- One pole of a robot's charging head. It meets a level contact in the charging station many times a day.
- It sits on a plastic nose, 54 mm wide and 25 mm tall above a flange, with end edges rounded to 2.5 mm. The other pole runs parallel, 14 mm away.
- Bosses for 2.9 mm tapping screws lie in the flange, 35 mm to each side of the nose's middle.
- The nose moves through an opening 59 mm wide. On the flange, other screw heads begin 45 mm from the middle.
- 5 A at 29.4 V. The head is pressed on with up to 17 N, shared by both poles.
- A stranded wire of about 1 mm² must be joined to it on the flange.
- 2,000 pieces a year, indoors.

A strip bent over the nose like a bridge gives the station a contact face as wide as the nose, and the plastic behind it takes the push. Brass C260 conducts, bends and solders well. Nickel plating keeps the face from tarnishing.

The strip is 9 mm wide, which leaves 5 mm to the other pole. It is 1 mm thick. At the screw hole, the narrowest point on the current's way, 5 A pass through 5.4 mm²: 0.9 A/mm².

Between its legs it measures 54.8 mm, so it slips over the nose. Outside it is 56.8 mm and clears the opening by 1.1 mm on each side. The inside bends of 1 mm lie clear of the nose's rounded edges.

The feet end 43 mm from the middle, short of the other screw heads. Each has a 3.6 mm screw hole and a 1.8 mm eye for the soldered wire. With an eye at both ends, the strip fits either way round.

The model, in CadQuery:

```python
"""Charging contact. A strip over the holder's nose, screwed down by its feet."""

import cadquery as cq

DOCK_W = 54


def pair(*spots):
    """Each spot and its mirror image on the other side."""
    return [(side * x, y) for x, y in spots for side in (1, -1)]


DOCK_NOSE = 25
CONTACT_T = 1
CONTACT_W = 9
CONTACT_FOOT = 16
CONTACT_SCREW_X = 35
CONTACT_HOLE, CONTACT_EYE, CONTACT_EYE_X = 3.6, 1.8, 40.5  # the wire is soldered into the eye
CONTACT_SPAN = DOCK_W + 0.8

leg, top, end = CONTACT_SPAN / 2, DOCK_NOSE, DOCK_W / 2 + CONTACT_FOOT
contact = (
    cq.Workplane("XZ")
    .polyline([
        (-end, 0), (-leg, 0), (-leg, top), (leg, top), (leg, 0), (end, 0),
        (end, CONTACT_T), (leg + CONTACT_T, CONTACT_T), (leg + CONTACT_T, top + CONTACT_T),
        (-leg - CONTACT_T, top + CONTACT_T), (-leg - CONTACT_T, CONTACT_T), (-end, CONTACT_T),
    ])
    .close()
    .extrude(CONTACT_W / 2, both=True)
)

# the sheet is bent with an inside radius of one thickness
contact = (
    contact.edges("|Y exc (<Z or >Z)")
    .filter(lambda e: abs(e.Center().x) < CONTACT_SCREW_X)
    .fillet(CONTACT_T)
)
contact = (
    contact.edges("|Y and (<Z or >Z)")
    .filter(lambda e: abs(e.Center().x) < CONTACT_SCREW_X)
    .fillet(2 * CONTACT_T)
)

contact = (
    contact.copyWorkplane(cq.Workplane("XY", origin=(0, 0, CONTACT_T)))
    .pushPoints(pair((CONTACT_SCREW_X, 0)))
    .hole(CONTACT_HOLE)
    .pushPoints(pair((CONTACT_EYE_X, 0)))
    .hole(CONTACT_EYE)
)

result = contact
```
